Where two 6 V motors meet tail to tail, their bare solder tags end only 2 mm apart and must never touch, even when a knock shifts each motor by 0.2 mm. The place is a steel channel 12.1 mm wide, with a slot 8.6 mm wide through its front wall, between the motors, for their leads; from the axle line its floor is a rib 6.5 mm below, 8.6 mm long between the motors, and a metal plate closes it 7.5 mm above. The cans end 4.5 mm to either side of the middle, the tags lie 5 mm above and below the axle, and 300 are needed a year.

An insulating wall in the middle of the gap does the job. It is 1 mm thick, which leaves 0.5 mm to each tag and still 0.3 mm after a knock.

At 13.6 mm high it ends 0.4 mm under the plate, well past the upper tags. It is 11.6 mm long, so it drops into the channel with 0.5 mm to spare. Its front end faces the open slot, where no wall stops it, so it is held back against the rear wall while the glue sets.

A wall this thin can't stand alone, so it has a foot 8 mm wide and 0.8 mm thick to be glued to the rib. The foot stays 0.5 mm clear of both cans, and its top is about 0.5 mm below the lower tags.

For 300 a year a mould would not pay. It is printed solid in PETG, standing on its foot, without supports.

The model, in build123d:

```python
"""Tag divider.

The origin is in the middle of the foot's underside, on the rib, 6.5 mm below the axle line; x runs along the axle, z up.
"""

from build123d import *

WHEEL_X = 26.5  # from the middle between the motors to the wheel's inner face
CUP_DEPTH = 14
CAN_FLATS = 12
CAN_L = 25
GEARHEAD_L = 10.5
GEARHEAD_X = WHEEL_X + CUP_DEPTH - 0.5
CAN_FRONT_X = GEARHEAD_X - GEARHEAD_L
CAN_END_X = CAN_FRONT_X - CAN_L
END_PLAY = 0.2  # between each can and the rib
CHANNEL_W = CAN_FLATS + 0.1
RIB_W = 2 * (CAN_END_X - END_PLAY)
DIVIDER_T, DIVIDER_L, DIVIDER_H, DIVIDER_FOOT_W, DIVIDER_FOOT_T = 1, CHANNEL_W - 0.5, 13.6, RIB_W - 0.6, 0.8

with BuildPart() as divider:
    with BuildSketch():
        RectangleRounded(DIVIDER_FOOT_W, DIVIDER_L, 1)
    extrude(amount=DIVIDER_FOOT_T)
    with BuildSketch():
        Rectangle(DIVIDER_T, DIVIDER_L)
    extrude(amount=DIVIDER_H)

result = divider.part
```
